- Keeps the sliding jaw of a grinding vise from lifting when work is gripped high.
- Datum: centre of the jaw tongue's lower end, z downwards.
- Tongue end: 31 mm along the travel, 11.99 across, with two M6 holes at 7.5 either side of centre, threaded 14 deep.
- It runs in a channel 20 wide and 12.5 deep in the body. The channel's upper corners are rounded R1. Its shoulders start 6 from the centreline and lie 0.01 above the datum.
- The channel opens onto the magnetic chuck, which nothing may touch.
- Load: a tipping couple of 43 N m. The jaw pivots on its back edge, 15.5 behind centre, and pulls the keeper's front up against the shoulders.
- Slides in grit and coolant; 1,500 a year.

A block 30 x 19 x 10 mm does this job. The 30 mm length uses nearly the whole tongue, because length is the lever against tipping. From the flat's front edge to the jaw's pivot is 29.7 mm, so 43 N m puts at least 1.45 kN on the shoulders.

The width leaves 0.5 mm on each side in the channel. At that width a sharp upper edge would foul the R1 corners by about 0.1 mm, so it has a 0.8 mm chamfer. The thickness leaves 2.5 mm to the chuck.

ISO 4762 M6 x 16 screws sit in counterbores 6.2 mm deep, which sink their 6 mm heads. That leaves a 3.8 mm floor under the heads and 12.2 mm of screw in the tongue.

It is milled from 20MnCr5 flat bar and case hardened against the grit. Only the sliding face is ground; the block is then blackened.

CAD program (FreeCAD, mm):

```python
"""Keeper. The sliding face lies on z = 0."""

import FreeCAD as App
import Part
from FreeCAD import Vector

LEAD_IN = 0.5
KEEPER_L, KEEPER_W, KEEPER_T, KEEPER_R = 30, 19, 10, 1
KEEPER_EDGE = 0.8  # chamfer that clears the channel's corners
CAP_SPACING = 15
CAP_CLEAR, CAP_BORE, CAP_BORE_DEPTH = 6.6, 11, 6.2


def edges_at(shape, z):
    """The edges whose centres lie at height z."""
    return [e for e in shape.Edges if abs(e.CenterOfMass.z - z) < 1e-4]


keeper = Part.makeBox(KEEPER_L, KEEPER_W, KEEPER_T, Vector(-KEEPER_L / 2, -KEEPER_W / 2, 0))
keeper = keeper.makeFillet(KEEPER_R, edges_at(keeper, KEEPER_T / 2))
keeper = keeper.makeChamfer(KEEPER_EDGE, edges_at(keeper, 0))
keeper = keeper.makeChamfer(LEAD_IN, edges_at(keeper, KEEPER_T))

for x in (-CAP_SPACING / 2, CAP_SPACING / 2):
    keeper = keeper.cut(Part.makeCylinder(CAP_CLEAR / 2, KEEPER_T, Vector(x, 0, 0)))
    keeper = keeper.cut(
        Part.makeCylinder(CAP_BORE / 2, CAP_BORE_DEPTH, Vector(x, 0, KEEPER_T - CAP_BORE_DEPTH))
    )

result = keeper
Part.show(result)
```
